A conductivity probe already stands upright on its bracket on the vehicle's bow. Two slim probes have to stand beside it, carried by the big one.

Origin: the big probe's axis, at the bracket's top face; x to port, z up. The big probe is 15.9 across and rises 51 mm. The bracket's top runs from x = -68 to +18. A reference electrode belongs at x = -22 and a temperature probe at x = +47. Both have 7.9 mm shanks under a shoulder 14 to 15 mm across, and their cables leave downward. Each cable is 2.5 across, and its far end is moulded into the big probe's plug, which is 19 across and sits under the bracket's top. Below the shoulder the electrode is 25 long and the temperature probe 48. The electrode's cable needs at least 15 mm to turn above the bracket.

Customers swap probes on deck with a hex key, and often bring one more that needs a clip. Sea water, light knocks, 40 a year.

The electrode's cable sets the height. With the bar's top at z = 42 the electrode ends at 17, which leaves its cable room to turn. The big probe still shows 9 mm above.

The bar is a T. A hub 32 wide stands on the bracket round the 16 mm bore, and arms about 20 deep reach out to both sides. The hub is cut back to x = -16, so it clears the electrode's hole and cable. The arms end at x = -44 and +72.

The slim probes drop into 8 mm holes until their shoulders rest on top. One M4 set screw holds each, and a third grips the big probe low in the hub, so a key loosens any of them. The plug on their cables is 19 across, 11 more than a closed 8 mm hole would let through. So each of these holes has a slot 3 wide out through the arm's back face, from top to underside, and the 2.5 mm cable passes sideways once the plug is off the big probe. The 8.5 mm of acetal left in front of the hole carries the arm's end and the set screw's thread. A spare M4 thread at x = +62 takes the clip for a further probe.

All of it is one profile, routed from 25 mm acetal, which needs no coating in the sea. The slots are routed too, 9 deep from the back face. Holes in the edges are drilled in a jig.

The part in OpenSCAD (millimetres):

```openscad
// Probe bar. Here y is up and z points ahead; the brief's origin lies at (-200, 622, 0).

$fn = 96;

PROBE_HUB = 16;
PROBE_BAR_SCREW = [-138, 653, 12.5];
PROBE_ARM_TOP = 622;
PROBE_BAR_TOP = 664;
PROBES_X = [-222, -200, -153];
eps = 0.01;

low = PROBE_ARM_TOP;
top = PROBE_BAR_TOP;
left = PROBES_X[1] - PROBE_HUB;
right = PROBES_X[1] + PROBE_HUB;

function unit(v) = v / norm(v);
function xy(p) = [p[0], p[1]];

// The arc of radius r that rounds corner p between its neighbours a and b.
function arc(a, p, b, r, steps = 24) =
    let (
        u = unit(a - p),
        v = unit(b - p),
        angle = acos(u * v),
        centre = p + unit(u + v) * r / sin(angle / 2),
        from = p + u * r / tan(angle / 2) - centre,
        start = atan2(from[1], from[0]),
        turn = sign(v[0] * u[1] - u[0] * v[1]) * (180 - angle)
    )
    [for (i = [0:steps]) centre + r * [cos(start + turn * i / steps), sin(start + turn * i / steps)]];

// A polygon through corners [x, y] or [x, y, radius].
module outline(points) {
    n = len(points);
    polygon([
        for (i = [0:n - 1])
            let (p = points[i])
            each len(p) > 2
                ? arc(xy(points[(i + n - 1) % n]), xy(p), xy(points[(i + 1) % n]), p[2])
                : [p]
    ]);
}

difference() {
    translate([0, 0, -12.5])
        linear_extrude(25)
            outline([
                [left, low],
                [right, low],
                [right, top - 22, 12],
                [-128, top - 20, 4],
                [-128, top, 6],
                [-244, top, 4],
                [-244, top - 17, 4],
                [left, top - 20, 4]
            ]);

    for (i = [0:2])
        translate([PROBES_X[i], top + eps, 0])
            rotate([90, 0, 0])
                cylinder(d = [8, 16, 8][i], h = top - low + 2 * eps);

    for (x = [PROBES_X[0], PROBES_X[2]]) {
        translate([x, top - 9, 0])
            cylinder(d = 4, h = 13);  // M4
        // lets the cable in from behind, as its plug can't pass the hole
        translate([x - 1.5, low - eps, -13])
            cube([3, top - low + 2 * eps, 13]);
    }

    translate([PROBES_X[1], low + 7, 0])
        rotate([0, -90, 0])
            cylinder(d = 4, h = PROBE_HUB + eps);  // M4

    translate(PROBE_BAR_SCREW) {
        translate([0, 0, -25 - eps])
            cylinder(d = 3.3, h = 25 + 2 * eps);
        translate([0, 0, -11])
            cylinder(d = 4, h = 11 + eps);  // M4
    }
}
```
